A flying camera carrier hangs on four ropes. This arm links one rope to the carrier and follows its angle. Datum: the luff pin's axis, x toward the rope, y up.

- Pin: 8 mm, in two flanged bushes (10 mm outside, flanges 1 mm thick), in a fork slot 10.2 mm wide.
- The arm must stop itself at 10° below and 45° above level, against the slot's flat floor, 11.5 mm behind the pin and 15.8 mm high.
- The fork swings 35° to each side between the hub's two rims, 72 mm across and 18 mm apart, with the luff pin midway in height. The fork's swivel pin is 26 mm from the hub's axis and 22 mm behind the luff pin. The arm must clear the rims.
- Rope drum centred at (92, 38): 55.9 mm spigot; on a 32 mm radius six M3 threads, the first at 0°, and two 4 mm dowels at 30° and 210°. The arm is the drum's second flange, 84 mm across.
- Rope clamp, 24 x 24 mm, centred at (74.3, 94.8) and turned −115°; four M4 screws, 14 x 15 mm apart.
- Pull: 1,800 N along y = 0, 2.5 mm off the drum's seat face.
- Outdoors; 80 a year.

The fork slot less two bush flanges leaves 8.2 mm, so the arm is 8 mm thick, milled from 7075-T6 plate.

The narrowest section is the eye: 19 mm across with a 10 mm bore, 9 x 8 mm in all. Direct pull gives 1,800 / 72 = 25 MPa. The rope runs 6.5 mm off the mid-plane, so bending adds at most 11.7 N·m / 96 mm³ = 122 MPa. The sum is under a third of the alloy's yield.

Two flat heels behind the eye are cut at the two end angles, so each lands flat on the fork's floor. Each flat runs from 3 to 5 mm off the pin's level, which clears the hub's rims by 0.2 mm with the fork swung 35° to a side. Flats out to 7 mm would clear them at every luff only up to 27° of swing. At 35° their outer corners would run up to 1 mm into the rims, with the arm 1° to 10° or 25° to 34° above level, and the arm could jam. Between eye and drum the arm is 22 mm wide with four 9 mm holes. It widens into an 84 mm ring with a 56 mm bore for the spigot, and a horn carries the clamp's threads. Concave corners in the outline have 8 mm radii, which suit an ordinary cutter. The dowel holes are press fits, so the drum's torque goes through the dowels and not the screws.

The model, in CadQuery:

```python
"""Rope arm."""

import cadquery as cq

LUFF_RANGE = (-10, 45)
LEAD = 0.5
PRESS = 0.02
CLEAR = {3: 3.4, 4: 4.5, 5: 5.5, 6: 6.6, 8: 9}
LOCATOR_D = 4
BUSH_D = 10
ARM_T, ARM_ROOT_R, ARM_W, ARM_HOLE_D, ARM_HOLES_X = 8, 9.5, 22, 9, (24, 37, 50, 63)
FORK_FLOOR, HEEL = 11.5, (3, 5)  # from the luff pin: the slot's floor, and where the flat of each heel starts and ends, short of the hub's rims
WRAP_R = 38
WRAP_OVER = 115
RING = (92, WRAP_R)  # the rope leaves in line with the luff pin
RING_D = 84
RING_BORE = 56
DRUM_SCREW_R = 32
JAW_AT = (-44, -40)
JAW_L = 24
JAW_W = 24
JAW_SCREWS = (14, 15)
SIDES = (-1, 1)

HORN = (
    cq.Location((*RING, 0))
    * cq.Location((0, 0, 0), (0, 0, 1), -WRAP_OVER)
    * cq.Location((*JAW_AT, 0))
)

blank = cq.Workplane("XY").circle(ARM_ROOT_R).extrude(ARM_T / 2, both=True)
for s, luff in zip(SIDES, LUFF_RANGE):
    heel = [(0, 0), (-ARM_ROOT_R, 0), (-FORK_FLOOR, s * HEEL[0]), (-FORK_FLOOR, s * HEEL[1]), (0, s * ARM_ROOT_R)]
    blank = blank.union(
        cq.Workplane("XY")
        .polyline(heel[::-s])
        .close()
        .extrude(ARM_T / 2, both=True)
        .rotate((0, 0, 0), (0, 0, 1), -luff)
    )
beam = (
    cq.Workplane("XY")
    .polyline([
        (0, -ARM_ROOT_R), (ARM_HOLES_X[0], -ARM_W / 2), (ARM_HOLES_X[-1], -ARM_W / 2), (RING[0] + 8, RING[1] - RING_D / 2), RING,
        (ARM_HOLES_X[-1], ARM_W / 2), (ARM_HOLES_X[0], ARM_W / 2), (0, ARM_ROOT_R),
    ])
    .close()
    .extrude(ARM_T / 2, both=True)
)
rim = cq.Workplane("XY").pushPoints([RING]).circle(RING_D / 2).extrude(ARM_T / 2, both=True)
horn = (
    cq.Workplane(cq.Plane(HORN))
    .polyline([
        (-JAW_L / 2, JAW_W / 2), (-JAW_L / 2, -JAW_W / 2), (JAW_L / 2, -JAW_W / 2), (-JAW_AT[0], 0), (-JAW_AT[0], JAW_W / 2),
    ])
    .close()
    .extrude(ARM_T / 2, both=True)
)
blank = blank.union(beam).union(rim).union(horn)

# out and back in, which rounds the inner corners
outline = blank.faces(">Z").val().outerWire().offset2D(ARM_T)[0].offset2D(-ARM_T)[0]

jaw_holes = (
    cq.Workplane(cq.Plane(HORN))
    .rarray(*JAW_SCREWS, 2, 2)
    .circle(4 / 2)
    .extrude(ARM_T, both=True)
)

arm = (
    cq.Workplane("XY", origin=(0, 0, ARM_T / 2))
    .add(outline)
    .toPending()
    .extrude(-ARM_T)
    .pushPoints([(0, 0)])
    .cskHole(BUSH_D, BUSH_D + 2 * LEAD, 90)
    .pushPoints([RING])
    .cskHole(RING_BORE, RING_BORE + 2 * LEAD, 90)
    .pushPoints([(x, 0) for x in ARM_HOLES_X])
    .hole(ARM_HOLE_D)
    .copyWorkplane(cq.Workplane("XY", origin=(*RING, ARM_T / 2)))
    .polarArray(DRUM_SCREW_R, 0, 360, 6)
    .hole(CLEAR[3])
    .polarArray(DRUM_SCREW_R, 30, 360, 2)
    .cskHole(LOCATOR_D - PRESS, LOCATOR_D - PRESS + 2 * LEAD, 90)
    .cut(jaw_holes)
)

result = arm
```
